A nut is needed to hold a drone's propeller on its motor. The stud has an M6 × 1 right-hand thread. Above the nut's seat the thread begins at 0.6 mm and ends at 7.5 mm. The nut bears on a spring washer, 12 mm outside and 6.4 mm inside.

Flats on the stud take the propeller's torque, so the nut only clamps and carries 8.5 N of upward thrust. It turns at up to 8,300 rpm right at the top of the rotor, where hands come near, so it should cover the end of the stud and have no sharp corners up there. Users fit it with an ordinary 10 mm spanner. Keep it light. We need 80,000 a year.

Thrust of 8.5 N is small for an M6 thread, so weight decides the material: aluminium 6061-T6. The nut starts as 10 mm hexagon bar, which brings the spanner flats with it. It is tapped at one end and turned at the other.

The lower 4 mm stays hexagonal. Above that the nut curves in to a blunt 3 mm tip at 14 mm, so the hexagon's corners stop well below the top.

The hole is blind and covers the stud. The thread runs 9 mm deep, 1.5 mm beyond the stud's end, so the nut clamps the washer before the stud can bottom. The 5 mm tapping hole goes on to 10.4 mm to give the tap room. The curve is full enough to leave more than 1 mm of wall round it.

The part in OpenSCAD (millimetres):

```openscad
// Propeller nut.

$fn = 96;
eps = 0.01;

THREAD_D = 6;
NUT_AF = 10;
NUT_HEX_H = 4;
NUT_H = 14;
NUT_D = 9.6;
NUT_TIP = 1.5;
NUT_OGIVE = [[NUT_D / 2, NUT_HEX_H + 1], [NUT_TIP, NUT_H]];
NUT_OGIVE_R = 14;
NUT_THREAD = 9;
NUT_DRILL = 10.4;

// Points from a to b on an arc of radius r, bulging to the right of a -> b
function arc_points(a, b, r, n = 32) =
    let (
        d = b - a,
        l = norm(d),
        c = (a + b) / 2 + sqrt(r * r - l * l / 4) * [-d.y, d.x] / l,
        a0 = atan2(a.y - c.y, a.x - c.x),
        a1 = atan2(b.y - c.y, b.x - c.x)
    )
    [
        a,
        for (i = [1 : n - 1])
            let (t = a0 + (a1 - a0) * i / n)
            c + r * [cos(t), sin(t)],
        b
    ];

module prop_nut() {
    difference() {
        intersection() {
            rotate_extrude()
                polygon(concat(
                    [
                        [0, NUT_H],
                        [0, 0],
                        [NUT_AF * 0.6, 0],
                        [NUT_AF * 0.6, NUT_HEX_H - 0.2]
                    ],
                    arc_points(NUT_OGIVE[0], NUT_OGIVE[1], NUT_OGIVE_R)
                ));
            translate([0, 0, -eps])
                cylinder(r = NUT_AF / 2 / cos(30), h = NUT_H + 2 * eps, $fn = 6);
        }
        translate([0, 0, -eps])
            cylinder(d = THREAD_D, h = NUT_THREAD + eps);  // M6
        translate([0, 0, -eps])
            cylinder(r = 2.5, h = NUT_DRILL + eps);
    }
}

prop_nut();
```
